- Spreads the load of a robot's pedestal onto a concrete floor.
- Datum: middle of the underside, z up.
- An aluminium column, 140 outside and 130 inside, stands on it at the centre and is joined to it for good. The joint needs 6 mm of room round the column.
- Floor: six M10 anchors on the line y = 0, at x ±92, ±137 and ±182.
- Before it goes to site, the joined pedestal is held through the same holes in a single slot of a machine table.
- Tilting moment: up to 700 N m in any direction.
- Room on the floor: 450 x 250.
- Feet and mops pass over it, so nothing should stand up beside the column.
- 1,500 a year.

The column is aluminium and joined for good, so the foot is weldable 6061, milled from 20 mm plate. It is 400 long and 200 wide at the middle, and tapers to 96 at the ends. The corners carry little, and leaving them off saves 0.8 kg against a full rectangle.

For a tilt along the anchor line I let the far end take it all: 700 / 0.2 = 3.5 kN. At the inner screw, 108 mm from that end, this bends a section of about 150 x 20 to 38 MPa. Across the line the lever is only the 100 mm half width, so the six anchors pull 7 kN together, or 1.2 kN each if they share evenly. That is why the middle is the widest place.

The M10 holes are countersunk, so the heads lie flush. Their edges stay 10 mm from the column, clear of the weld.

The part in CadQuery (millimetres):

```python
"""Foot."""

import cadquery as cq

CLEARANCE = {2.5: 2.9, 3: 3.4, 4: 4.5, 5: 5.5, 6: 6.6, 8: 9, 10: 11}
SLAB = 20
FOOT_CORNERS = ((200, 48), (55, 100))
FOOT_SCREWS = (-182, -137, -92, 92, 137, 182)


def countersunk_hole(work, d):
    """Clearance hole and seat for ISO 10642, the head's top at z = 0."""
    return work.cskHole(CLEARANCE[d], 2 * 1.12 * d, 90)


def foot_corners():
    quarter = list(FOOT_CORNERS)
    half = quarter + [(-x, y) for x, y in quarter[::-1]]
    return half + [(-x, -y) for x, y in half]


foot = cq.Workplane("XY").polyline(foot_corners()).close().extrude(SLAB)
foot = countersunk_hole(
    foot.faces(">Z").workplane(origin=(0, 0, SLAB)).pushPoints([(x, 0) for x in FOOT_SCREWS]),
    10,
)

result = foot
```
